The base of a prosthetic thumb swings on a fixed 5 mm thick toothed sector and holds the gears that move it; from the swing axis as z, the sector lies about z 0 with a pitch radius of 13.5 mm, and its worm, 8 mm across and 9 mm long, turns on a 2.5 mm shaft along y at x 17. On that shaft at y 19.5 sits a helical gear, 7.6 mm across and 4 mm wide, driven by its twin on a 10 mm motor along x at y 19.5, z 6.8, with its front at x 23; a 4 mm pivot pin and a 2.5 mm stop pin at x 8 also belong here, and a hollow thumb fits over the motor's end. A grip of 70 N acts about 68 mm from the pivot, the forearm's rim needs the corner beyond y 22 free where x is under 15 and z over 2.5, the link that pulls the index finger needs the space free where x is under 17 and z over 11.2, and 12 a year are required.

Pivot, worm and motor must keep their distances while the grip tries to tilt the thumb with 70 N x 68 mm = 4.8 N m. One block holds them best. I mill it from 7075-T6 on four sides, ream the bores in a jig and hard-anodise it. A coat of 0.03 mm narrows the bores and the slot by 0.03 mm, more than half the worm shaft's play, so I cut them 0.03 mm wider and plug the thread: the sizes drawn hold after the coat.

Two cheeks embrace the sector in a slot 5.1 mm wide. With only 0.05 mm a side, the sector's faces take the tilt. Pivot and stop pins are pressed through both cheeks.

Worm and helical gear drop into pockets 8.8 mm wide that run right through the block. Their shaft is then pushed through from the end, in a 2.55 mm bore. An M2 thread takes a lid over the pockets.

A spigot 13 mm across and 18 mm long holds the motor in a 10.05 mm bore and carries the thumb. The outer corner is rounded to 7 mm and stepped down to z 2.2, which lets the forearm's rim pass.

CAD program (build123d, mm):

```python
"""Worm housing."""

import math
from build123d import *

X, Y, Z = Vector(1, 0, 0), Vector(0, 1, 0), Vector(0, 0, 1)
CUT = Mode.SUBTRACT
LEAD_IN = 0.3  # chamfer of seats and spigots
RUN = 0.05  # play of a machined running fit, added to the shaft's bore and to each side of the slot
TIGHT = 0.02  # interference of a press fit
PITCH = {1.6: 0.35, 2: 0.4, 2.5: 0.45, 3: 0.5, 4: 0.7}
SWING_PIN = 4
SWING_STOP_R = 8
SWING_STOP_D = 2.5
WORM_MODULE = 0.5
SECTOR_TEETH = 54
SECTOR_T = 5
WORM_D = 7
WORM_L = 9
LID_SCREW = (20.6, 7)
CHEEK = SECTOR_T / 2 + 2.6  # half the thickness across the two cheeks
WORM_X = (WORM_MODULE * SECTOR_TEETH + WORM_D) / 2
HELICAL_MODULE = 0.4
HELICAL_TEETH = 12
WORM_SHAFT_D = 2.5
THUMB_Y, THUMB_Z = 19.5, HELICAL_MODULE * HELICAL_TEETH / math.cos(math.radians(45))
THUMB_MOTOR_X = 23
THUMB_MOTOR_D = 10
THUMB_SPIGOT = 13
THUMB_SPIGOT_END = 41
HOUSING_CORNER, RIM_STEP_KNEE, RIM_STEP_ANGLE, RIM_STEP_Z = 7, (15.5, 21.5), 45, 2.2


def sin(angle):
    return math.sin(math.radians(angle))


def cos(angle):
    return math.cos(math.radians(angle))


def polar(r, angle, about=(0, 0)):
    return about[0] + r * cos(angle), about[1] + r * sin(angle)


def frame(at, z, x=None):
    return Plane(origin=at, z_dir=z, x_dir=x).location


def outline(*corners):
    """A face through corners (u, v) or (u, v, radius)."""
    face = Face(Wire.make_polygon([(c[0], c[1], 0) for c in corners]))
    for u, v, r in (c for c in corners if len(c) > 2):
        face = face.fillet_2d(r, [min(face.vertices(), key=lambda p: math.hypot(p.X - u, p.Y - v))])
    return face


def oblong(u0, u1, v0, v1, r=0):
    return outline(*[(u, v, r) if r else (u, v) for u, v in ((u0, v0), (u1, v0), (u1, v1), (u0, v1))])


def disc(d, at=(0, 0)):
    return Face(Wire.make_circle(d / 2, Plane((at[0], at[1], 0))))


def belt(*wheels):
    """The face inside a belt that runs anticlockwise round wheels (u, v, radius); it runs outside those with a negative radius."""
    runs = []
    for (u0, v0, r0), (u1, v1, r1) in zip(wheels, wheels[1:] + wheels[:1]):
        side = math.degrees(math.atan2(v1 - v0, u1 - u0) - math.acos((r0 - r1) / math.hypot(u1 - u0, v1 - v0)))
        runs.append((polar(r0, side, (u0, v0)), polar(r1, side, (u1, v1)), side))
    edges = []
    for (u, v, r), before, run in zip(wheels, runs[-1:] + runs[:-1], runs):
        wrap = (run[2] - before[2]) % 360 - 360 * (r < 0)
        if r:
            edges.append(Edge.make_three_point_arc(before[1], polar(r, before[2] + wrap / 2, (u, v)), run[0]))
        edges.append(Edge.make_line(run[0], run[1]))
    return Face(Wire(edges))


def along_x(sketch, x0, x1, mode=Mode.ADD):
    """Extrudes a sketch drawn in y and z."""
    extrude(Plane.YZ.offset(x0) * sketch, x1 - x0, dir=X, mode=mode)


def along_z(sketch, z0, z1, mode=Mode.ADD):
    extrude(Plane.XY.offset(z0) * sketch, z1 - z0, dir=Z, mode=mode)


def turned(*profile, at=(0, 0, 0), way=Z, mode=Mode.ADD):
    """Revolves a profile of (radius, height) or (radius, height, fillet) about the line through at."""
    revolve(frame(at, way) * (Plane.XZ * outline(*profile)), Axis(at, way), mode=mode)


def hole(at, way, d, depth, lead=0.0):
    """A flat-bottomed hole or seat, with a lead-in chamfer."""
    mouth = [(d / 2 + lead, 0), (d / 2, lead)] if lead else [(d / 2, 0)]
    turned((0, 0), *mouth, (d / 2, depth), (0, depth), at=at, way=way, mode=CUT)


def tapped(at, way, d, depth):
    """A blind thread, drilled two pitches deeper."""
    core, end = (d - PITCH[d]) / 2, depth + 2 * PITCH[d]
    turned((0, 0), (d / 2, 0), (d / 2, depth), (core, depth), (core, end), (0, end + 0.6 * core), at=at, way=way, mode=CUT)


cheek, gap, room, half = CHEEK, SECTOR_T / 2 + RUN, 4.4, THUMB_SPIGOT / 2
near, far = THUMB_Y - half - 0.5, THUMB_Y + half + 0.5
with BuildPart() as housing:
    along_z(belt((0, 0, 4.5), (WORM_X - 2, -5.5, 2.5), (THUMB_MOTOR_X - 2, -6, 2), (THUMB_MOTOR_X, THUMB_Y, 0), (WORM_X - half, THUMB_Y, 0), (WORM_X - half - 2.1, 10, -2.1)), -cheek, cheek)
    along_z(outline((WORM_X - half, near, 1.5), (THUMB_MOTOR_X, near), (THUMB_MOTOR_X, far), (WORM_X - half, far, HOUSING_CORNER)), -cheek, THUMB_Z + half + 0.5)
    along_x(disc(THUMB_SPIGOT, (THUMB_Y, THUMB_Z)), THUMB_MOTOR_X, THUMB_SPIGOT_END)
    along_x(oblong(-15, 12.4, -gap, gap, 2.05), -10, WORM_X - 2.6, CUT)  # for the sector, whose faces take the thumb's tilt
    along_z(oblong(WORM_X - room, WORM_X + room, -WORM_L / 2 - 0.1, WORM_L / 2 + 0.1, 1.6), -cheek, cheek, CUT)
    along_z(oblong(WORM_X - room, WORM_X + room, THUMB_Y - room, THUMB_Y + room, 2.1), -cheek, 20, CUT)
    along_z(oblong(0, WORM_X, 0, far + 1), THUMB_Z + room, 20, CUT)  # room for the index link
    along_z(outline((0, RIM_STEP_KNEE[1]), RIM_STEP_KNEE, polar(10, RIM_STEP_ANGLE, RIM_STEP_KNEE), (0, far + 1)), RIM_STEP_Z, 20, CUT)  # room for the forearm's rim
    hole((THUMB_SPIGOT_END, THUMB_Y, THUMB_Z), -X, THUMB_MOTOR_D + 0.05, THUMB_SPIGOT_END - THUMB_MOTOR_X, LEAD_IN)
    hole((THUMB_MOTOR_X, THUMB_Y, THUMB_Z), -X, 8.2, 3)
    hole((WORM_X, -10, 0), Y, WORM_SHAFT_D + RUN, 40)
    hole((0, 0, -cheek), Z, SWING_PIN - TIGHT, 2 * cheek)
    hole((SWING_STOP_R, 0, -cheek), Z, SWING_STOP_D - TIGHT, 2 * cheek)
    tapped((*LID_SCREW, -cheek), Z, 2, 4)

result = housing.part
```
